Both torch holders of a welding carriage use this plate. It joins the clamp that grips the torch to the arm behind it, and sets the torch's angle and position by hand.

Origin at the clamp's pivot. The clamp turns on a 5 mm shoulder screw, whose 5 mm long shoulder must also hold a 1.2 mm washer and a spring washer that works in 0.8 mm. An M5 lock screw in the clamp, 19 mm from the pivot, fixes the angle; we want at least 180 degrees. The clamp's furthest corner is 35 mm from the pivot.

The arm holds the plate with two M5 screws in a line, 22 mm apart on one holder and 17 mm on the other. The plate should shift at least 25 mm along that line. One arm lies on the clamp's side of the plate and reaches 18 mm from the screw line toward the pivot. It is 14 mm thick, and the torch's neck runs 12 mm above the plate. Each arm also has a shoulder that the plate's +Y end cannot pass: it starts 32.5 mm beyond the end screw where the screws are 22 mm apart, and 13 mm beyond it where they are 17 mm apart.

The hose on the torch turns the clamp about its pivot with up to 1.9 N m. Spatter. 600 a year.

Everything here is holes and slots in one plane, so a laser cuts it complete from S235 sheet. Zinc plating keeps rust off. The shoulder screw sets the thickness: 5 less 1.2 and 0.8 leaves 3 mm.

An arc slot of 19 mm radius spans 195 degrees for the lock screw. The hose turns the clamp with 1.9 N m, so the lock has to hold 1.9 / 0.019 = 100 N by friction, which is little for an M5 screw. Outside the arc 5 mm of steel remains, which gives the plate its 27 mm radius.

The straight slot lies 56 mm from the pivot. The arm's 18 mm and the clamp's 35 mm add up to 53 mm, so the clamp turns past the arm with 3 mm to spare. The torch in it does not: its neck runs 12 mm above the plate and the arm is 14 mm thick, so on this holder the torch turns only about 86 degrees before it meets the arm at either end, 94 short of the 180 we want. To pass the arm, the clamp would have to sit on the plate's face away from it, as it does on the other holder. That moves the torch by 20 + 3 + 20 = 43 mm, and its slides cannot make this up: with the torch at 45 degrees they would have to go 43 x 0.707 = 30.4 mm up and as far toward the work, and from where they stand for welding they have only 29.5 and 26 mm left. So the clamp stays on the arm's side, and this holder misses the 180 degrees. The lead engineer must choose: accept 86 degrees here, or have this holder and its slides laid out anew. The slot's end centres are 53 mm apart; with screws 22 mm apart, the slot alone would let the plate shift 31 mm. But the plate's end meets the arms' shoulders first. If it lay 8 mm past the slot's upper end centre, the plate would shift 32.5 - 8 = 24.5 mm on that holder, where we want 25 mm. So it lies 7 mm past it, at Y = 41, which gives 25.5 mm and leaves 4 mm of steel past the slot. On the other holder that gives only 13 - 7 = 6 mm, so the designer of that arm is asked to cut its shoulder back by 20 mm, which gives 33 - 7 = 26 mm. Both slots are 5.5 mm wide.

The model, in CadQuery:

```python
"""Angle plate."""

import math

import cadquery as cq

CLEARANCE = {3: 3.4, 4: 4.5, 5: 5.5, 6: 6.6, 8: 9}
ANGLE_T, ANGLE_R, ANGLE_SLOT_X, ANGLE_EAR, ANGLE_SLOT_Y = 3, 27, -56, 41, (-19, 34)  # the ear's end meets the arms' shoulders
ARC_R = 19
ARC_ENDS = (-95, 100)
PIVOT_D = 5


def polar(radius, angle):
    return radius * math.cos(math.radians(angle)), radius * math.sin(math.radians(angle))


left, right = ANGLE_SLOT_X - 7, ANGLE_SLOT_X + 10
plate = (
    cq.Workplane("XY")
    .moveTo(left, -ANGLE_R)
    .lineTo(0, -ANGLE_R)
    .threePointArc((ANGLE_R, 0), (0, ANGLE_R))
    .lineTo(right + 10, ANGLE_R)
    .lineTo(right, ANGLE_EAR)
    .lineTo(left, ANGLE_EAR)
    .close()
    .extrude(ANGLE_T)
)
plate = plate.edges(cq.selectors.NearestToPointSelector((right + 10, ANGLE_R, ANGLE_T / 2))).fillet(18)
plate = plate.edges("|Z and (<X or >Y)").fillet(4)

pivot = cq.Workplane("XY").circle(PIVOT_D / 2 + 0.1).extrude(ANGLE_T)

slot = (
    cq.Workplane("XY")
    .center(ANGLE_SLOT_X, sum(ANGLE_SLOT_Y) / 2)
    .slot2D(ANGLE_SLOT_Y[1] - ANGLE_SLOT_Y[0] + CLEARANCE[5], CLEARANCE[5], 90)
    .extrude(ANGLE_T)
)

inner, outer = ARC_R - CLEARANCE[5] / 2, ARC_R + CLEARANCE[5] / 2
start, end = ARC_ENDS
middle = (start + end) / 2
arc_slot = (
    cq.Workplane("XY")
    .moveTo(*polar(outer, start))
    .threePointArc(polar(outer, middle), polar(outer, end))
    .tangentArcPoint(polar(inner, end), relative=False)
    .threePointArc(polar(inner, middle), polar(inner, start))
    .tangentArcPoint(polar(outer, start), relative=False)
    .close()
    .extrude(ANGLE_T)
)

result = plate.cut(pivot).cut(slot).cut(arc_slot)
```
